Design the toothed pulley that turns the ball screw nut of a robot's lift, at up to 3,360 rpm for the lift itself and 323 rpm more while the tool turns. From the nut's end face: the nut is 39.5 mm in diameter with four M4 threads, 8 mm deep, on a 31 mm circle, a 20 mm shaft slides through it, the middle of a 10 mm HTD 3M belt runs 1.5 mm beyond the face, and the free room ends 7 mm behind the face and 10 mm beyond it. The motor gives 0.64 N m through a 45-tooth flanged pulley and the nut needs 0.75 N m continuously and 2.3 N m at peak, while a crash stop can pass up to 20 N m. Quantity is 800 a year, indoors under a cover.

The torque asks for a ratio of at least 0.75 / 0.64 = 1.17. With 45 teeth on the motor, 54 teeth give 1.2 and 0.77 N m. The peak pulls the belt with 2.3 / 0.0258 = 89 N.

The pulley is cut from 6061-T6 bar that already has its teeth, then turned, drilled, tumbled and anodised. It needs no flanges, as the motor's pulley guides the belt.

Its teeth are 13 mm wide, centred on the 10 mm belt. A 5 mm deep seat of 39.5 mm centres it on the nut, with about 4.4 mm of metal left under the tooth grooves. It ends 8 mm beyond the nut's face, 2 mm short of the limit. Four M4 heads are sunk 4.5 mm and bear on a 3.5 mm floor. At about 4 kN each they grip 4 × 4 kN × 0.15 × 15.5 mm = 37 N m, above the crash torque. The 20.8 mm bore clears the shaft by 0.4 mm.

The part in CadQuery (millimetres):

```python
"""J3 nut pulley. Its seat opens on z = 0, the nut's end face lies at z = 5, and z points away from the nut."""

import math
import cadquery as cq

LEAD_IN = 0.5
CLEAR = {2: 2.4, 2.5: 2.9, 3: 3.4, 4: 4.5, 5: 5.5, 6: 6.6}
SINK = {4: (8, 4.5), 5: (10, 5.5)}  # counterbores: diameter, depth
HTD_3M = (0.95, 1.28, 0.3)  # its pulleys' groove: radius, depth, tip radius
SCREW_NUT = {"seat": 39.5, "pcd": 31, "teeth": 54, "width": 13, "form": HTD_3M}
BELT_PITCH, BELT_LAND = 3, 0.38  # of HTD 3M and 3GT alike
PULLEY_SEAT, PULLEY_BORE, PULLEY_SINK = 5, 20.8, 7.5


def polar(radius, angle, centre=(0, 0)):
    return centre[0] + radius * math.cos(math.radians(angle)), centre[1] + radius * math.sin(math.radians(angle))


def bolt_circle(pcd, count, start=0, centre=(0, 0)):
    return [polar(pcd / 2, start + 360 * k / count, centre) for k in range(count)]


def seat(d, depth):
    """A bored seat, up from z = 0, with its lead-in."""
    points = [(0, 0), (d / 2 + LEAD_IN, 0), (d / 2, LEAD_IN), (d / 2, depth), (0, depth)]
    return cq.Workplane("XZ").polyline(points).close().revolve(360, (0, 0), (0, 1))


def pitch_radius(teeth):
    return teeth * BELT_PITCH / (2 * math.pi)


def pulley_teeth(teeth, form):
    """The section of pulley bar: round grooves between rounded tips, a tooth on +x."""
    tip, (radius, depth, corner) = pitch_radius(teeth) - BELT_LAND, form
    groove_at, corner_at = tip - depth + radius, tip - corner  # radii of the arcs' centres
    # angles from the groove's middle: to the corner's centre, and of the line from there to the groove's centre
    a = math.acos((corner_at**2 + groove_at**2 - (radius + corner) ** 2) / (2 * corner_at * groove_at))
    b = math.degrees(math.atan2(-corner_at * math.sin(a), groove_at - corner_at * math.cos(a)))
    a = math.degrees(a)

    step = 360 / teeth
    section = cq.Workplane("XY").moveTo(*polar(tip, step / 2 - a))
    for k in range(teeth):
        middle = (k + 0.5) * step
        before, after = polar(corner_at, middle - a), polar(corner_at, middle + a)
        section = (
            section.threePointArc(polar(corner, middle - (a + b) / 2, before), polar(corner, middle - b, before))
            .threePointArc(polar(tip - depth, middle), polar(corner, middle + b, after))
            .threePointArc(polar(corner, middle + (a + b) / 2, after), polar(tip, middle + a))
            .threePointArc(polar(tip, middle + step / 2), polar(tip, middle + step - a))
        )
    return section.close()


nut = SCREW_NUT

pulley = (
    pulley_teeth(nut["teeth"], nut["form"])
    .extrude(nut["width"])
    .cut(seat(nut["seat"], PULLEY_SEAT))
    .faces(">Z")
    .workplane(origin=(0, 0, nut["width"]))
    .hole(PULLEY_BORE)
    .pushPoints(bolt_circle(nut["pcd"], 4, 45))
    .cboreHole(CLEAR[4], PULLEY_SINK, SINK[4][1])
)

result = pulley
```
